The hollow iron arm of a robot has two round openings left over from casting, and both need closing so that chips and fingers stay out. There is no grease or pressure behind them, and nobody opens them in normal use.

Each opening is 90 mm across, in the middle of a flat machined boss about 136 mm wide. Four M6 threads, 11 mm deep, stand evenly on a 112 mm circle. The arm swings at up to 115°/s in a dusty hall. With two openings in each arm we need 3,000 covers a year, as cheap as they can be.

Nothing loads the cover but its own weight and a stray knock, so a flat disc is enough.

It is 130 mm in diameter. That overlaps the opening by 20 mm all round, reaches 9 mm past the screws' centres, and stays inside the boss, so no edge stands out to catch a sleeve.

I take 3 mm of S235 sheet. It spans 90 mm without rattling and stays flat when four screws pull it down. A short M6 × 12 screw then has 9 mm of thread in the iron and does not reach the bottom of the hole.

Laser cutting makes the disc and its four 6.6 mm holes in one step, with no tool to pay for. Tumbling takes off the sharp edge, and paint keeps off rust.

The part in CadQuery (millimetres):

```python
"""Core cover."""

import math
import cadquery as cq


def polar(r, angle):
    return r * math.cos(math.radians(angle)), r * math.sin(math.radians(angle))


def circle_of(count, pcd, start=0):
    return tuple(polar(pcd / 2, start + 360 * k / count) for k in range(count))


CLEAR = {3: 3.4, 4: 4.5, 5: 5.5, 6: 6.6, 8: 9, 10: 11, 12: 13.5, 16: 17.5}
SHEET = 3
CORE_COVER_D = 130
CORE_SCREWS = circle_of(4, 112, 45)


result = (
    cq.Workplane("XY")
    .circle(CORE_COVER_D / 2)
    .pushPoints(CORE_SCREWS)
    .circle(CLEAR[6] / 2)
    .extrude(SHEET)
)
```
